A carriage that hangs under a walkway is driven along this toothed bar, and is also steered by it. Datum is the pinion's axis at the front end of its 2,025 mm travel. The pinion has module 3 and 24 teeth; its 28 mm face runs from 24 mm on one side of the bar's centre line to 4 mm on the other. It pushes with 3.8 kN, at most 7.2 kN. Guide rollers, 99 mm ahead of the pinion and 530 mm behind it, run on both flanks, 50.2 mm apart, and press sideways with up to 4.8 kN. The bar hangs, teeth down, on two milled steel seats 50 mm wide and 1,329 mm long with a 132 mm gap between them; the first starts 88 mm ahead of the datum. Their faces lie 63 mm above the pinion's axis. Outdoors; 20 a year.

The rollers need 99 + 2,025 + 530 = 2,654 mm of flank. With 294 teeth the bar is 2,771 mm long. Bright C45 flat, 50 × 30 mm, already has flanks fit for the rollers, so it is only sawn, drilled and toothed.

At 7.2 kN on a 28 mm face the tooth root sees about 7,200 / (28 × 3 × 0.48) = 180 MPa, which C45 carries unhardened.

Ten M8 countersunk screws hold it up, five to a seat. They sit 14 mm off the centre line in 18 mm recesses, whose edge stays 1 mm clear of the pinion's face. Their pitch is 31 whole teeth, so each is sunk in the middle of a tooth.

Screws in clearance holes would let the bar creep under the guide rollers. An 8 mm dowel two teeth behind each screw stops that; one alone would take 4.8 kN at 95 MPa. The dowel holes are finished together with the seats'.

The part in build123d (millimetres):

```python
"""Rack. Teeth up, pitch line on the x axis; in place it hangs teeth down.

x counts back from the bar's front end, 111 mm ahead of the datum; the pinion's face runs from y = -24 to 4.
SLEW_Y, RACK_Y and RACK_SCREWS count from the front of the machine's frame, 812.5 mm ahead of the datum.
"""

from math import pi, radians, tan
from build123d import *

CLEAR = {3: 3.4, 4: 4.5, 5: 5.5, 6: 6.6, 8: 9, 10: 11, 12: 13.5}


def tand(angle):
    return tan(radians(angle))


SLEW_Y = 2850
MODULE = 3
BACKLASH = 0.3
RACK_TEETH = 294
RACK_W = 50
RACK_H = 30
TOOTH = pi * MODULE
RACK_LENGTH = RACK_TEETH * TOOTH
RACK_Y = SLEW_Y - 228 * TOOTH
RACK_PITCH = 31 * TOOTH
RACK_SCREW_X = 14
RACK_SINK = (18, 7)
RACK_SCREWS = [SLEW_Y + k * RACK_PITCH for k in range(-7, 3)]
RACK_DOWEL, DOWEL_BEHIND = (8, 24), 2 * TOOTH  # a dowel behind each screw takes the guide rollers' side load


def on(point, way=(0, 0, 1), across=None):
    """A place on a face whose outward normal is `way`."""
    return Plane(point, x_dir=across, z_dir=way).location


def level(spots, z, up=1):
    return [on((x, y, z), (0, 0, up)) for x, y in spots]


def drill(places, diameter, depth):
    """Holes that go in from the places."""
    with Locations(places):
        Cylinder(diameter / 2, depth, align=(Align.CENTER, Align.CENTER, Align.MAX), mode=Mode.SUBTRACT)


def pierce(spots, diameter):
    """Holes along z, right through."""
    with Locations(spots):
        Hole(diameter / 2)


RACK_HOLES = [(y - RACK_Y, RACK_SCREW_X) for y in RACK_SCREWS]
RACK_DOWELS = [(x + DOWEL_BEHIND, y) for x, y in RACK_HOLES]

wide, deep = TOOTH / 4 + BACKLASH / 4, 1.25 * MODULE
gap = [(-wide - MODULE * tand(20), MODULE), (-wide + deep * tand(20), -deep), (wide - deep * tand(20), -deep), (wide + MODULE * tand(20), MODULE)]
flanks = [((k + 0.5) * TOOTH + x, z) for k in range(RACK_TEETH) for x, z in gap]
with BuildPart() as piece:
    with BuildSketch(Plane.XZ):
        Polygon((0, MODULE - RACK_H), (RACK_LENGTH, MODULE - RACK_H), (RACK_LENGTH, MODULE), *flanks[::-1], (0, MODULE), align=None)
    extrude(amount=RACK_W / 2, both=True)
    with Locations(level(RACK_HOLES, MODULE - RACK_SINK[1])):
        CounterSinkHole(CLEAR[8] / 2, RACK_SINK[0] / 2, RACK_H, 90)
    drill(level(RACK_HOLES, MODULE), *RACK_SINK)
    pierce(RACK_DOWELS, RACK_DOWEL[0])

result = piece.part
```
